A drone's fuselage and rotor booms hang under its wing on M6 x 20 screws that are driven from above, and this part carries each front screw's load into the wing. Heights count from the lower skin's inner face. That skin is 1 mm of plastic that creeps when clamped, with a 14.5 mm hole round the screw. The upper skin lies 45.3 mm up, rises aft at 3.2° and has an 11.5 mm opening for the key. A metal rib stands 10 mm to one side of the screw's axis, on the left or the right, with two holes for M4 screws 9.5 mm fore and aft of the axis and 8.5 mm up. With one rotor at full thrust a boom pushes up with 680 N or pulls down with 420 N. Rain gets on the wing. Four per aircraft make 240 a year.

The plastic skin must not sit in the clamped joint. A 14 mm spigot therefore passes through its hole and ends flush with the wing's underside, so boom or fuselage bears metal on metal. The ring round the 6.6 mm hole has 120 mm², and 680 N is 5.7 MPa. The rest of the block stands 0.2 mm clear of the skin.

The screw's head sits 8 mm up in an 11 mm well, which leaves 11 mm of its thread for the part below. The block, 16 x 20 mm, rises to the upper skin and is cut there at 3.2° so that it can be bonded.

At the bottom it widens to a foot 28 mm long and 14 mm high, with two M4 threads right through. The same piece then takes a rib on either side. It is sawn from 6061 bar, milled and drilled, and anodised against rain.

CAD program (CadQuery, mm):

```python
"""Front hardpoint."""

import cadquery as cq
from math import atan, degrees, hypot, radians, sqrt, tan

SIDES = (-1, 1)  # left, right
BOND = 0.06  # glue line
WING_FOIL = ((-100, 0), (-30, 0), (-20, 0), (-10, 0.45), (-5, 1.1), (-2.5, 1.8), (-1, 2.5), (0, 4.2), (1, 6.2), (2.5, 7.8), (5, 9.5), (10, 11.5),
             (20, 13.5), (30, 14), (40, 13.7), (50, 12.6), (60, 11), (70, 8.8), (80, 6.3), (90, 3.4), (100, 0))
WING_Z = 429  # underside
SKIN = 1
CORE_Z = WING_Z + SKIN
ROOT_Y, ROOT_LE, ROOT_CHORD = 635, 18, 330
TIP_Y, TIP_LE, TIP_CHORD = 1700, 84, 173
HARDPOINT, HARDPOINT_X, HARDPOINT_FLOOR, HARDPOINT_BORE = (16, 20), (100, 284), 8, 11
HARDPOINT_FOOT, HARDPOINT_SCREWS, HARDPOINT_SCREW_Z = (28, 14), (-9.5, 9.5), 8.5  # two M4 hold its foot to the rib
HARDPOINT_SPIGOT, HARDPOINT_RELIEF = 14, 0.2  # the spigot bears on fuselage or boom through the skin; the foot stands clear of the skin, which is not clamped
CLEARANCE = {3: 3.4, 4: 4.5, 5: 5.5, 6: 6.6}


def blend(rows, x):
    """The other columns of rows at x, on a curve through them that never overshoots."""
    xs = [r[0] for r in rows]
    k = min(max(sum(v <= x for v in xs) - 1, 0), len(rows) - 2)
    h = xs[k + 1] - xs[k]
    t = (x - xs[k]) / h

    def rate(j, i):
        p, q = [(rows[m + 1][i] - rows[m][i]) / (xs[m + 1] - xs[m]) for m in (max(j - 1, 0), min(j, len(rows) - 2))]
        return 2 * p * q / (p + q) if p * q > 0 else 0

    return [(1 + 2 * t) * (1 - t) ** 2 * rows[k][i] + t * (1 - t) ** 2 * h * rate(k, i) + t * t * (3 - 2 * t) * rows[k + 1][i]
            + t * t * (t - 1) * h * rate(k + 1, i) for i in range(1, len(rows[0]))]


def foil_point(foil, chord, share, grow=0, thickness=1):
    """x and z on the inner face of a skin, at a share of the chord (negative below); grow moves it outward."""
    rows = [(sqrt(abs(u) / 100) * (1 if u > 0 else -1), h / 100) for u, h in foil]
    at = lambda s: (s * s * chord, blend(rows, s)[0] * chord * thickness)
    s = sqrt(abs(share)) * (1 if share > 0 else -1)
    (x, z), (x0, z0), (x1, z1) = at(s), at(max(s - 0.002, -1)), at(min(s + 0.002, 1))
    run = hypot(x1 - x0, z1 - z0)
    return x - grow * (z1 - z0) / run, z + grow * (x1 - x0) / run


def station(y):
    """The leading edge's x and the chord, inside the skin."""
    t = max(abs(y) - ROOT_Y, 0) / (TIP_Y - ROOT_Y)
    return ROOT_LE + SKIN + t * (TIP_LE - ROOT_LE), ROOT_CHORD - 2 * SKIN + t * (TIP_CHORD - ROOT_CHORD)


def wing_point(y, share, grow=0):
    nose, chord = station(y)
    x, z = foil_point(WING_FOIL, chord, share, grow)
    return cq.Vector(nose + x, y, CORE_Z + z)


def wing_top(x, y=0):
    nose, chord = station(y)
    return wing_point(y, (x - nose) / chord).z


def hardpoint_top(x):
    """Height at its middle, and slope, of a block under the upper skin."""
    front, rear = (wing_top(x + way * HARDPOINT[0] / 2) - CORE_Z - BOND for way in SIDES)
    return round((front + rear) / 2 - 0.05, 1), round(degrees(atan((rear - front) / HARDPOINT[0])), 1)


x = HARDPOINT_X[0]

height, slope = hardpoint_top(x)
half, foot = HARDPOINT[0] / 2, HARDPOINT_FOOT[0] / 2
foot_top = HARDPOINT_RELIEF + HARDPOINT_FOOT[1]
rise = half * tan(radians(slope))

block = (
    cq.Workplane("XZ")
    .polyline([
        (-foot, HARDPOINT_RELIEF), (foot, HARDPOINT_RELIEF), (foot, foot_top), (half, foot_top),
        (half, height + rise), (-half, height - rise), (-half, foot_top), (-foot, foot_top),
    ])
    .close()
    .extrude(HARDPOINT[1] / 2, both=True)
)
spigot = cq.Workplane("XY", origin=(0, 0, -SKIN)).circle(HARDPOINT_SPIGOT / 2).extrude(SKIN + HARDPOINT_RELIEF)
hole = cq.Workplane("XY").circle(CLEARANCE[6] / 2).extrude(2 * height, both=True)
bore = cq.Workplane("XY", origin=(0, 0, HARDPOINT_FLOOR)).circle(HARDPOINT_BORE / 2).extrude(height)
screws = (
    cq.Workplane("XZ")
    .pushPoints([(at, HARDPOINT_SCREW_Z) for at in HARDPOINT_SCREWS])
    .circle(2)
    .extrude(HARDPOINT[1], both=True)
)

result = block.union(spigot).cut(hole).cut(bore).cut(screws)
```
